Behind the key slot of a car door lock, a small door has to keep out rain and dust and swing inward as the key enters. The slot is 9.1 by 2.9 mm, in a plate whose inner face lies 1.65 mm in front of the hinge pin's axis, and its centre is 3.1 mm below that axis. The pin is 1 mm thick and carries a return spring 3.3 mm long; the hinge end must pass a 4.9 mm wide opening, which narrows to 4.7 mm from 0.25 mm behind the pin's axis, while the cavity below is 10.2 mm wide and reaches 4.95 mm behind the pin's axis. The key is 2.5 mm thick, centred on the slot, and slides under the open door with about 0.4 N on it. 100,000 are needed a year.

Stamped and bent stainless 304, 0.3 mm thick, resists the wet and leaves room for the key. The flap is 9.8 by 3.4 mm, so it laps the slot by 0.35 mm at the ends and 0.25 mm at the sides, and the slotted plate is its stop.

Two ears are bent back from a narrower neck. They measure 4.6 mm over the outside, which passes the 4.9 mm opening and leaves 0.05 mm a side where it narrows to 4.7 mm, and 4.0 mm inside, which takes the 3.3 mm spring. Their holes are 1.05 mm, for a free fit on the pin. A small relief below each ear ends the bend before the wide flap starts.

The flap's far edge lies 4.8 mm below the pin. Resting on the key it has swung about 88 degrees and reaches 4.7 mm behind the pin's axis, inside the cavity.

The model, in FreeCAD:

```python
"""Shutter. Shut, with its pin along x through the origin."""

import math

import FreeCAD as App
import Part
from FreeCAD import Vector

BLADE_W = 8.5
BLADE_T = 2.5
CAP_SLOT = (BLADE_W + 0.6, BLADE_T + 0.4, 0.3)
FLAP_W, FLAP_H, FLAP_T, FLAP_BEND = CAP_SLOT[0] + 0.7, CAP_SLOT[1] + 0.5, 0.3, 0.3
EARS_W, EAR_R, EAR_HOLE = 4.6, 0.95, 1.05
PIN_Y = 3.1
PIN_BACK = 1.65

X, Y, Z = Vector(1, 0, 0), Vector(0, 1, 0), Vector(0, 0, 1)


def rounded_box(w, d, h, corner, axis, radius):
    """A box with its four edges along the axis rounded."""
    box = Part.makeBox(w, d, h, corner)
    edges = [
        e for e in box.Edges if abs(e.tangentAt(e.FirstParameter).dot(axis)) > 0.99
    ]
    return box.makeFillet(radius, edges)


def slot(x, y, length, width):
    """A slot along x, centred on x, y, through the flap's thickness."""
    r, s, z = width / 2, (length - width) / 2, -PIN_BACK
    a, b = Vector(x - s, y - r, z), Vector(x + s, y - r, z)
    c, d = Vector(x + s, y + r, z), Vector(x - s, y + r, z)
    outline = [
        Part.LineSegment(a, b),
        Part.Arc(b, Vector(x + s + r, y, z), c),
        Part.LineSegment(c, d),
        Part.Arc(d, Vector(x - s - r, y, z), a),
    ]
    return Part.Face(Part.Wire([g.toShape() for g in outline])).extrude(Z * FLAP_T)


def flap():
    """The shutter's flat face: the flap, and a neck with a relief below each ear."""
    neck, relief = EARS_W - 2 * (FLAP_BEND + FLAP_T), PIN_Y - FLAP_H / 2 - EAR_R
    reliefs = [
        slot(x, -EAR_R - relief / 2, 2 * relief, relief) for x in (-neck / 2, neck / 2)
    ]
    plate = rounded_box(
        FLAP_W,
        FLAP_H,
        FLAP_T,
        Vector(-FLAP_W / 2, -PIN_Y - FLAP_H / 2, -PIN_BACK),
        Z,
        FLAP_T,
    )
    plate = plate.fuse(
        Part.makeBox(neck, PIN_Y, FLAP_T, Vector(-neck / 2, -PIN_Y, -PIN_BACK))
    )
    for r in reliefs:
        plate = plate.cut(r)
    return plate


ears_h = 2 * (PIN_BACK + EAR_R)
inside = rounded_box(
    EARS_W - 2 * FLAP_T,
    2 * EAR_R,
    ears_h - 2 * FLAP_T,
    Vector(-EARS_W / 2 + FLAP_T, -EAR_R, -PIN_BACK + FLAP_T),
    Y,
    FLAP_BEND,
)
back = Vector(-EARS_W, -EAR_R, -PIN_BACK)
step = Vector(-EARS_W, 0, -PIN_BACK)
arc_start = Vector(-EARS_W, 0, -EAR_R)
arc_mid = Vector(-EARS_W, EAR_R * math.sqrt(0.5), EAR_R * math.sqrt(0.5))
arc_end = Vector(-EARS_W, -EAR_R, 0)
outline = [
    Part.LineSegment(back, step),
    Part.LineSegment(step, arc_start),
    Part.Arc(arc_start, arc_mid, arc_end),
    Part.LineSegment(arc_end, back),
]
side = Part.Face(Part.Wire([g.toShape() for g in outline])).extrude(X * (2 * EARS_W))
side = side.cut(Part.makeCylinder(EAR_HOLE / 2, 2 * EARS_W, Vector(-EARS_W, 0, 0), X))
shutter = (
    rounded_box(
        EARS_W,
        2 * EAR_R,
        ears_h,
        Vector(-EARS_W / 2, -EAR_R, -PIN_BACK),
        Y,
        FLAP_BEND + FLAP_T,
    )
    .cut(inside)
    .common(side)
    .fuse(flap())
    .removeSplitter()
)

result = shutter
Part.show(result)
```
